A glazed door needs a cross member at its top and bottom. Design that member.

- It joins two uprights, 50 mm wide and 25 mm deep, with 784 mm between them.
- A clear 5 mm sheet covers the whole front. It is also fixed to the uprights, 417 mm either side of the door's middle, and must be removable from the front.
- Behind the member, 18 mm from one end, a rubber buffer of 20 mm diameter stops the closing door. It pushes with up to 275 N. Its centre is up to 7 mm off the member's centre line.
- Drink spills and ethanol.
- Four per cell, 80 a year.

The member has to be flush with the uprights at front and back, so its depth is 25 mm. I make it 50 mm high, which gives the buffer a full landing even 7 mm off centre and a long weld at each corner to keep the door square. The buffer strikes only 18 mm from the weld, so its 275 N bends the tube by no more than 5 N m.

Stainless 304 tube with a 2 mm wall is sawn square to 784 mm.

The sheet is fixed 834 mm apart at the uprights, too far for a thin plastic edge to lie flat. Two more screws, 137 mm either side of the middle, divide that into gaps of 280, 274 and 280 mm. They are M5 in rivet nuts, because a 2 mm wall is too thin to tap. The holes are 7 mm with a small countersink, drilled in a jig.

CAD program (build123d, mm):

```python
"""Door rail, drawn along z from its middle: the door's front is toward -X, its top toward +Y."""

from build123d import *

RIVET_HOLE = 7
RIVET_HEAD = 8
TUBE = 50
WALL = 2
TUBE_R = 3
DOOR_T = 25
DOOR_IN = 2
DOOR_OUT = 886
DOOR_RAIL = DOOR_OUT - DOOR_IN - 2 * TUBE
RAIL_SCREW = 137
CUT = Mode.SUBTRACT


def rod(d, z0, z1, at=((0, 0),), mode=Mode.ADD):
    """Cylinders along the z of each place."""
    with Locations(*at), Locations((0, 0, (z0 + z1) / 2)):
        Cylinder(d / 2, abs(z1 - z0), mode=mode)


def bore(d, z0, z1, at=((0, 0),)):
    rod(d, z0, z1, at, CUT)


def box_tube(w, h, z0, z1, wall=WALL):
    with BuildSketch(Plane.XY.offset(z0)) as section:
        RectangleRounded(w, h, TUBE_R)
        RectangleRounded(w - 2 * wall, h - 2 * wall, TUBE_R - wall, mode=CUT)
    extrude(section.sketch, z1 - z0)


def facing(point, way):
    """A place whose z points that way."""
    return Plane(point, z_dir=way).location


LEFT = (-1, 0, 0)


def wall_holes(way, out, heights):
    """Places on the middle of a tube's face."""
    return [facing(Vector(way) * out + Vector(0, 0, z), way) for z in heights]


def rivet_holes(places):
    bore(RIVET_HOLE, 0, -WALL, places)
    with Locations(*places):
        Cone(RIVET_HOLE / 2, RIVET_HEAD / 2, (RIVET_HEAD - RIVET_HOLE) / 2, align=(Align.CENTER, Align.CENTER, Align.MAX), mode=CUT)


with BuildPart() as rail:
    box_tube(DOOR_T, TUBE, -DOOR_RAIL / 2, DOOR_RAIL / 2)
    rivet_holes(wall_holes(LEFT, DOOR_T / 2, (-RAIL_SCREW, RAIL_SCREW)))

result = rail.part
```
